Design the part of a pair of opera glasses that rests against the skin round the eye, pressed with about 5 N. It mounts on a metal eyepiece with a flat flange of 23.4 mm diameter, from which a boss rises 2.9 mm at 14.9 mm diameter. A thin pearly face ring, 21.6 mm in diameter and 1.2 mm thick, lies on top of the boss and has to be let into this part so that its edge can't be felt. Bare skin and make-up touch it all evening, and it should match the pearly cladding. There are two to a pair and 400 pairs a year.

Skin contact and the look both point to pearl acetate, which feels warmer than bare metal. It is turned in light cuts and cemented on.

A 15 mm bore leaves 0.05 mm of cement all round the boss. The recess for the face ring is 21.7 mm across, and its floor is level with the boss's top at 2.9 mm, so the ring lies flat on both. With a total height of 4.3 mm the recess is 1.4 mm deep, and the 1.2 mm face ring ends 0.2 mm below the lip.

The outside is 26 mm. That leaves just enough wall round the recess for a 2 mm radius at the edge that meets the face. The edge towards the flange has the same radius, and the cup overhangs the metal by 1.3 mm.

CAD program (FreeCAD, mm):

```python
"""Eyecup."""

import FreeCAD as App
import Part
from FreeCAD import Vector

CEMENT = 0.05            # bond line
EYEPIECE_BOSS_D = 15
EYEPIECE_BOSS_H = 2.9
CUP_D, CUP_H, CUP_ROUND = 26, 4.3, 2
FACE_D = 21.6

cup = Part.makeCylinder(CUP_D / 2, CUP_H)
rims = [e for e in cup.Edges if isinstance(e.Curve, Part.Circle)]
cup = cup.makeFillet(CUP_ROUND, rims)

bore = Part.makeCylinder(EYEPIECE_BOSS_D / 2, CUP_H)
recess = Part.makeCylinder(
    FACE_D / 2 + CEMENT, CUP_H - EYEPIECE_BOSS_H, Vector(0, 0, EYEPIECE_BOSS_H)
)

result = cup.cut(bore).cut(recess)
Part.show(result)
```
